Users of a vacuum coater change its thickness-sensing quartz crystal, 14 mm across and 0.28 mm thick, by unscrewing a cap by hand through the chamber door, and the new crystal must stay in the cap while it is screwed back on from below. The cap fits a water-cooled 304L head with a flat 27 mm shoulder and an M20 × 1 nose 6.5 mm long, whose thread starts 1.6 mm from the shoulder; a spring contact on the axis needs the crystal's back 7.7 mm from that shoulder. Vapour must reach the middle 7.5 mm of the crystal from two sources up to 11° off the axis, while the crystal's front is earthed and cooled through the cap; the chamber runs at 5 × 10⁻⁶ mbar, leaves a 40 mm circle free round the axis, and calls for 12 caps a year.

The crystal's position, cooling and earth all depend on the cap closing on the head's shoulder. Its bore is therefore 7 mm deep, 0.5 mm more than the nose, and its end face meets the shoulder in a ring from 20 to 27 mm across, about 258 mm².

Thread and crystal seat are cut in one chucking from 304L bar, so they run true to each other. A relief of 20.4 mm diameter at the bottom of the M20 × 1 thread gives the tool room to run out, and 3.8 mm of thread still engages. But the head is 304L too, and a dry thread of 304L on 304L galls and can seize. The cap's thread is therefore silver-plated 5 µm thick; that takes 0.02 mm of the 0.026 mm that a 6H/6g thread leaves on the pitch diameter.

A smooth outside would give gloved fingers a poor hold. It is therefore knurled straight at 1 mm pitch and 0.4 mm deep, from 1 to 8 mm from the end face, before the thread is cut.

The seat is 14.2 mm across, which leaves the crystal 0.1 mm all round. It is 1 mm deep, so the crystal lies safely in it while the cap is offered up. The ledge is 8 mm from the end face, which puts the crystal's back at 7.72 mm.

The opening is 8 mm, straight for only 0.5 mm and then flared to 10 mm. At 11° its edge shades about 0.1 mm of the crystal; a straight hole through the 1.5 mm front would shade 0.3 mm.

CAD program (CadQuery, mm):

```python
"""Crystal cap: z = 0 is the end face that meets the head's shoulder; the opening is on top here and faces down in use."""

import cadquery as cq

HEAD_D = 27
NOSE_D = 20
NOSE_L = 6.5
NOSE_RELIEF = 1.6
CRYSTAL_D = 14
KNURL_Z = (1, 8)
KNURL_COUNT = 85  # 1 mm pitch round the outside
KNURL_DEEP = 0.4


def make_crystal_cap():
    seat = NOSE_L + 1.5
    relief_d = NOSE_D + 0.4
    profile = [  # (diameter, z)
        (NOSE_D, 0),
        (HEAD_D, 0),
        (HEAD_D, seat + 1),
        (HEAD_D - 1, seat + 1.5),
        (10, seat + 1.5),
        (8, seat + 0.5),
        (8, seat),
        (CRYSTAL_D + 0.2, seat),
        (CRYSTAL_D + 0.2, seat - 1),
        (relief_d, seat - 1),
        (relief_d, seat - 1 - NOSE_RELIEF),
        (NOSE_D, seat - 1 - NOSE_RELIEF),
    ]  # M20 x 1, silver-plated 5 um; crystal seat 14.2
    cap = (
        cq.Workplane("XZ")
        .polyline([(d / 2, z) for d, z in profile])
        .close()
        .revolve(360, (0, 0, 0), (0, 1, 0))
    )
    grooves = (  # straight knurl, 90 degree vees
        cq.Workplane("XY", origin=(0, 0, KNURL_Z[0]))
        .polarArray(HEAD_D / 2, 0, 360, KNURL_COUNT)
        .polygon(4, 2 * KNURL_DEEP)
        .extrude(KNURL_Z[1] - KNURL_Z[0])
    )
    return cap.cut(grooves)


result = make_crystal_cap()
```
